We need the sheet for the stationary core of a two-pole universal motor running on 50 Hz. A pack is 54 mm long.

All sizes are from the motor's axis:

- The rotor is 54 mm across and idles near 19,000 r/min in ball bearings.
- The housing's seat for the pack is 90.06 mm in diameter.
- Two 4.2 mm screws run through the pack, 40 mm to the left and right of the axis.
- The poles stand above and below. Each carries a coil of 86 turns of 1.06 mm wire, insulated from the iron by 0.25 mm paper.

The pack gets hot and is varnished with its coils. Production is 8,000 motors a year; the number of sheets follows from the thickness you choose.

Alternating flux calls for thin, insulated sheets. I take 0.5 mm DC01 steel with a coating: 108 to a pack, or 864,000 a year, which suits a progressive die. DC01 loses more heat than silicon steel, so a heat run must confirm it.

The outside is 90 mm for the seat. The bore is 54.9 mm, for a 0.45 mm air gap.

Each pole has a neck 30 mm wide and horns that spread it over 124 degrees of the rotor. Between horns and yoke there is a 7 mm band for the coil. Less its paper, that is about 136 mm² a side; 86 wires packed square take 97 mm² before their enamel.

The yoke is 7.5 mm wide. A 4.6 mm screw hole would leave only 2.9 mm of it, so an ear of 7.5 mm radius surrounds each hole and brings the iron there back to 7.9 mm.

CAD program (OpenSCAD, mm):

```openscad
// Field lamination.

$fn = 360;

SHEET = 0.5;
ROTOR_D = 54;
AIR_GAP = 0.45;
FIELD_D = 90;
FIELD_SCREW = 40;
FIELD_HOLE = 4.6;
FIELD_EAR = 7.5;  // the ears give the yoke back its section
NECK_W = 30;
HORN_R = 30.5;
YOKE_R = 37.5;
POLE_ARC = 124;
SCREWS = [[-FIELD_SCREW, 0], [FIELD_SCREW, 0]];

function polar(r, angle) = [r * cos(angle), r * sin(angle)];

// The sector that one pole covers.
module pole_fan(side, arc = POLE_ARC) {
    steps = ceil(arc * $fn / 360);
    polygon(concat(
        [[0, 0]],
        [for (i = [0:steps]) polar(HORN_R, side - arc / 2 + arc * i / steps)]
    ));
}

module field_windows() {
    difference() {
        circle(r = YOKE_R);

        // poles
        square([NECK_W, FIELD_D], center = true);
        pole_fan(90);
        pole_fan(270);

        // ears
        for (p = SCREWS) translate(p) circle(r = FIELD_EAR);
    }
}

linear_extrude(SHEET)
    difference() {
        circle(d = FIELD_D);
        circle(r = ROTOR_D / 2 + AIR_GAP);
        for (p = SCREWS) translate(p) circle(d = FIELD_HOLE);
        field_windows();
    }
```
